Users of a rotary table read its angle where a scale on the moving rim passes a fixed index groove, and they need to find that groove at a glance. The groove is 0.6 mm wide and runs 2.8 mm down from the upper edge of a fixed, anodised neck of 47 mm diameter, whose plain cylinder is 5 mm high; the rim turns 0.5 mm above that edge and must not be touched. The marker has to leave part of the groove in sight, stay on in a dusty shop at up to 60 °C, and be supplied 4,000 times a year.

A coloured field on both sides of the groove draws the eye and carries no load, so a sticker is enough. It is self-adhesive polyester film, 0.1 mm thick, cut on a steel-rule die. Bent to a radius of 23.5 mm, the film strains by only 0.05 / 23.5, or 0.2%, so it has little urge to lift at its ends.

The strip is 4 mm high, which fits the 5 mm cylinder and leaves 0.5 mm to the upper edge, away from the turning rim. It covers 80 degrees, about 33 mm, so it can also be seen from the side.

In the middle of its upper edge is a notch 2 mm wide and 1 deep. It leaves the groove's upper end free and serves as the mark for placing the strip.

CAD program (OpenSCAD, mm):

```openscad
// Index label. Film that is wrapped on the neck, with its middle toward +x, where the groove is.
//
// Heights count from the strip's lower edge, which lies 4.5 mm below the neck's upper edge.

$fn = 360;

NECK_D = 47;
LABEL_T = 0.1;
INDEX_SPAN = 80;
INDEX_H = 4;
INDEX_NOTCH = 1;
eps = 0.01;

module strip() {
    rotate([0, 0, -INDEX_SPAN / 2])
        rotate_extrude(angle = INDEX_SPAN)
            translate([NECK_D / 2, 0])
                square([LABEL_T, INDEX_H]);
}

module notch() {
    translate([NECK_D / 2 - INDEX_NOTCH, 0, 0])
        rotate([90, 0, 90])
            linear_extrude(height = 2 * INDEX_NOTCH)
                polygon([
                    [-INDEX_NOTCH - eps, INDEX_H + eps],
                    [0, INDEX_H - INDEX_NOTCH],
                    [INDEX_NOTCH + eps, INDEX_H + eps]
                ]);
}

difference() {
    strip();
    notch();
}
```
